A heated cleaning bath needs the rear half of its tank wall. The datum is the centre of the bath on the floor's upper face, with y to the rear.

- The bath is 260 mm wide inside, and its rear face is at y = 165 mm. Inside corners match a rim opening of 4 mm radius.
- The floor plate meets the lower edge at z = 0 and the rim meets the upper edge at z = 147 mm.
- The front half of the wall meets this one at y = 0 on both sides.
- Three fittings with 18 mm shanks and 28 mm heads enter the rear face at x = −38, 12 and 62 mm, z = 67 mm.
- Heaters are bonded to the outside of both side faces, which must be flat.
- It holds deionised water or mild alkaline cleaner at up to 80 °C, filled to the rim at worst.
- Joints must be watertight and leave no crevice inside.
- 300 a year.

The load is small. A full tank presses with 1.5 kPa at the floor, which bends a 1.5 mm wall at about 5 MPa, so welding and flatness set the thickness. I use 304 stainless, which suits the liquid and welds well.

One laser-cut strip, 147 mm high, is bent to a U on the press brake. Its legs are 166.5 mm long and its web 263 mm outside. At the second bend the finished leg therefore stays about 68 mm from the punch's centre plane. A closed box would trap the punch.

The inside corners have a 4 mm radius, to follow the rim opening and wipe clean. The three holes are 18.3 mm, giving each shank 0.3 mm of play, and the 28 mm heads cover them for a weld all round. They are cut in the flat, well away from the bends. The upright edges are left plain for butt seams with the front half.

The part in build123d (millimetres):

```python
"""Tank back."""

from build123d import *

HEIGHT = 325
RIM_T = 3
TANK_W, TANK_L, TANK_R, WALL = 260, 330, 4, 1.5
TANK_H = 150
FLOOR_Z = HEIGHT - TANK_H
WALL_H = TANK_H - RIM_T
WELL_MID = 12
WELL_PITCH = 50
WELL_Z = 242
WELLS = [WELL_MID + k * WELL_PITCH for k in (-1, 0, 1)]
WELL_HOLE = 18.3


def band(w, l, r, wide):
    """A rounded rectangular ring, by its outside."""
    RectangleRounded(w, l, r)
    RectangleRounded(w - 2 * wide, l - 2 * wide, r - wide, mode=Mode.SUBTRACT)


def make_tank_front():
    with BuildPart() as half:
        with BuildSketch():
            band(TANK_W + 2 * WALL, TANK_L + 2 * WALL, TANK_R + WALL, WALL)
            split(bisect_by=Plane.XZ)
        extrude(amount=WALL_H)
    return half.part


with BuildPart() as half:
    add(make_tank_front(), rotation=(0, 0, 180))
    with BuildSketch(Plane.XZ), Locations(*[(x, WELL_Z - FLOOR_Z) for x in WELLS]):
        Circle(WELL_HOLE / 2)
    extrude(amount=-TANK_L, mode=Mode.SUBTRACT)

result = half.part
```
